In a robot's shoulder, the upper arm swings between two ears. The right ear needs a fixed, hollow journal for the arm's second bearing, with the cable harness passing through it. Depths run inward from the ear's outer face, in mm.
- Ear: bore 121.1, 10 thick; six M5 threads on a 132 circle, the first at 15°; a recess of 143 diameter round it outside.
- Shaft seal in the arm: depth 12 to 19, for a 120 shaft, lip at 18.
- Ball bearing 95 × 120 × 13: depth 20 to 33. Its outer ring floats in the arm, so this part must hold it endways.
- Leads inside reach radius 44; their ties reach radius 45 at depth 8 to 14. They turn with the arm.
- Nothing deeper than 40.
- About 6 kN radial when the drive presses the arm against its stop at peak torque.
- An earth wire ends here on an M4 screw.
- It must come out again for repairs. 500 a year.

The bore comes first: the leads need more than 88 mm, and the bearing allows less than 95. At 90 the journal's wall is 2.5 mm. Under 6 kN it bends at 39,000 N mm / 16,400 mm³ = 2.4 MPa. On so short a lever shear is the greater: 2 × 6,000 N / 726 mm² = 17 MPa. C45 bears over 150 MPa in shear, so a thin wall is enough. The ties need more room, so the mouth opens to 98 mm.

It is turned from hollow C45 bar, with journal, groove and pilot in one chucking so that they run true. A 142 × 5 mm flange takes the six screws, and a 6 mm pilot places it in the ear with 0.13 mm of play; the bearing centres it before the screws are tightened. The 120 mm seal land and the 95.01 mm journal are ground, the first for the lip and the second for a tight inner ring. A 101 mm shoulder and a snap-ring groove hold the bearing between them.

Two M5 jack threads in the flange push it out for repair. The blind M4 earth thread runs through the flange into the thick wall behind. The whole is blackened.

The part in build123d (millimetres):

```python
"""J2 sleeve. z runs inward from the flange's outer face, which stands 5 outside the ear's: z is the depth plus 5."""

import math
from types import SimpleNamespace as Sizes
from build123d import *

X, Y, Z, ORIGIN = Vector(1, 0, 0), Vector(0, 1, 0), Vector(0, 0, 1), Vector(0, 0, 0)
LEAD_IN = 0.5
SLIP = 0.03  # comes off a pilot or shaft
JOURNAL_FIT = 0.01
PITCH = {3: 0.5, 4: 0.7, 5: 0.8, 6: 1, 8: 1.25, 12: 1.75, 16: 2}
CLEAR = {3: 3.4, 4: 4.5, 5: 5.5, 6: 6.6, 8: 9, 12: 13.5, 16: 17.5}
M750 = Sizes(name="AC servo motor 750 W 230 V 2.39 N m 4 A, 80 frame, 24 V brake, 23-bit absolute encoder", frame=80, corner=104, flange=8, spigot=70, pcd=90, screw=5, shaft=19, out=35,
             stator=64, brake=(68, 34), encoder=(54, 24), plug=12, sockets=[(40, 5, -56), (28, -8, -110)], grams=(1500, 600, 650, 150))
HAT32 = dict(od=142, pilot=121, spline=115, teeth=82, step=16, top=41, hub=(106, 4), flange_ring=(132, 12, 5), spline_ring=(100, 16, 5), oring=86.5)
R2 = Sizes(**HAT32, name="strain wave reducer size 32 100:1, motor input with Oldham hub, crossed-roller output bearing", ratio=100, turn=0, shaft=32, bore=M750.shaft, out=0, tube_ring=None, grams=(1050, 1400, 400))
SUPPORT2 = Sizes(bearing="6819", d=95, od=120, wide=13, reach=20, land=120, seal=(140, 7), shoulder=101, snap=(93.4, 3.4, 2.5), bore=90, mouth=(98, 18), pilot=R2.pilot, flange=(R2.od, 5),
                 ring=(R2.flange_ring[0], 6, 5), turn=15, link=60, ear=72, grams=(130, 170))
SNAP_PLAY, SNAP_LAND = 0.1, 1.5  # in the groove, and behind it
BASE_CLIP = Vector(0, 72, 142)
EARTH = Sizes(plate=(0, -74), base=Vector(0, -72, BASE_CLIP.Z), sleeve=(55, -8), arm=(346, 42), elbow=(-27, 27), forearm=(378, 25), thread=4, t=0.8, washer=0.5, long=14, barrel=4, wide_barrel=6)


def facing(at, way, across=None):
    return Plane(at, x_dir=across or (X if abs(way.X) < 0.9 else Y), z_dir=way)


def ring(centre, way, circle, count, start=None):
    """Spots on a bolt circle; the first lies half a step off the x direction unless start says otherwise."""
    angles = [math.radians((180 / count if start is None else start) + 360 * k / count) for k in range(count)]
    return [facing(centre, way).from_local_coords((circle / 2 * math.cos(a), circle / 2 * math.sin(a))) for a in angles]


def on(plane, points, z=0):
    return [plane.from_local_coords((u, v, z)) for u, v in points]


def polygon(points, radius=0):
    face = Face(Wire.make_polygon(points))
    return face.fillet_2d(radius, face.vertices()) if radius else face


def half_section(points):
    """The face that a turned shape is revolved from; its points are (diameter, z)."""
    return polygon([(d / 2, 0, z) for d, z in points])


def pilot_size(d):
    return d - SLIP


CUTS = []


def machine(kind, tools, way, **sizes):
    add(tools, mode=Mode.SUBTRACT)
    CUTS.append(Sizes(kind=kind, way=way, **sizes))


def stepped(spots, way, steps, above=0):
    """Round cutters of (diameter, depth) steps."""
    tool = Solid.revolve(half_section([(0, above), (steps[0][0], above), *((d, -z) for d, z in steps), (0, -steps[-1][1])]), 360, Axis.Z)
    return [Location(facing(spot, way)) * tool for spot in spots]


def drilled(spots, way, d, depth, above=0, sink=0):
    """Sink: the mouth of a 90 degree countersink."""
    steps = [(sink, 0.001), (d, (sink - d) / 2), (d, depth)] if sink else [(d, depth)]
    machine("drill", stepped(spots, way, steps, above), way, spots=spots, d=d, depth=depth, above=above, sink=sink)


def tapped(spots, way, thread, depth, through=False, above=0, run_out=2.5):
    """In a blind hole the drill goes deeper than the tap by the run-out, in pitches."""
    core, depth = thread - PITCH[thread], depth + 2 * PITCH[thread] * through
    drill = depth + (1.6 if through else run_out) * PITCH[thread]
    machine("tap", stepped(spots, way, [(thread, depth), (core, depth), (core, drill)], above), way, spots=spots, d=thread, depth=depth, core=core, drill=drill, above=above)


def turned(profile):
    return half_section([*profile.outside, *profile.inside[::-1]])


def sleeve_profile(support, stock=0):
    """Flange, pilot in the ear, the ground land for the seal, and the ground journal between a shoulder and the snap ring's groove.."""
    (flange, t), land, d, c = support.flange, support.land + 2 * stock, support.d + JOURNAL_FIT + 2 * stock, LEAD_IN
    root, shoulder, tip = t + (6 if support.pilot else 0), t + support.reach, support.d - 0.1
    land_end, groove = shoulder - 1, shoulder + support.wide
    length = groove + support.snap[2] + SNAP_PLAY + SNAP_LAND
    pilot = [(pilot_size(support.pilot), t), (pilot_size(support.pilot), root - c)] if support.pilot else []
    mouth, deep = support.mouth or (support.bore, 0)
    step = [(mouth, deep), (support.bore, deep + (mouth - support.bore) / 2)] if deep else []
    return Sizes(outside=[(flange - 2 * c, 0), (flange, c), (flange, t), *pilot, (land, root), (land, land_end - c), (land - 2 * c, land_end), (support.shoulder, land_end), (support.shoulder, shoulder),
                          (d, shoulder), (d, groove + c), (tip, groove + 2 * c), (tip, length - 0.3), (tip - 0.6, length)],
                 inside=[(mouth + 3, 0), (mouth, 1.5), *step, (support.bore, length - 1.2), (support.bore + 2.4, length)], ground=[(land, root, land_end), (d, shoulder, groove)],
                 groove=(support.snap[0], groove, length - SNAP_LAND))


def flange_holes(sizes, jacks=True):
    """Screw holes, and two jack threads that start the piece out of its seat."""
    drilled(ring(ORIGIN, -Z, *sizes.ring[:2], sizes.turn), -Z, CLEAR[sizes.ring[2]], sizes.flange[1])
    if jacks:
        tapped(ring(ORIGIN, -Z, sizes.ring[0], 2, sizes.turn + 30), -Z, sizes.ring[2], sizes.flange[1], through=True)


def spun(points):
    with BuildPart() as part:
        revolve(half_section(points), Axis.Z)
    return part.part


def annulus(bore, d, low, high):
    return spun([(bore, low), (d, low), (d, high), (bore, high)])


support = SUPPORT2

profile = sleeve_profile(support)
floor, low, high = profile.groove
with BuildPart() as sleeve:
    revolve(turned(profile), Axis.Z)
    add(annulus(floor, support.shoulder, low, high), mode=Mode.SUBTRACT)
    flange_holes(support, jacks=support.pilot)
    if support is SUPPORT2:
        tapped(on(facing(ORIGIN, -Z), [EARTH.sleeve]), -Z, EARTH.thread, 8)

result = sleeve.part
```
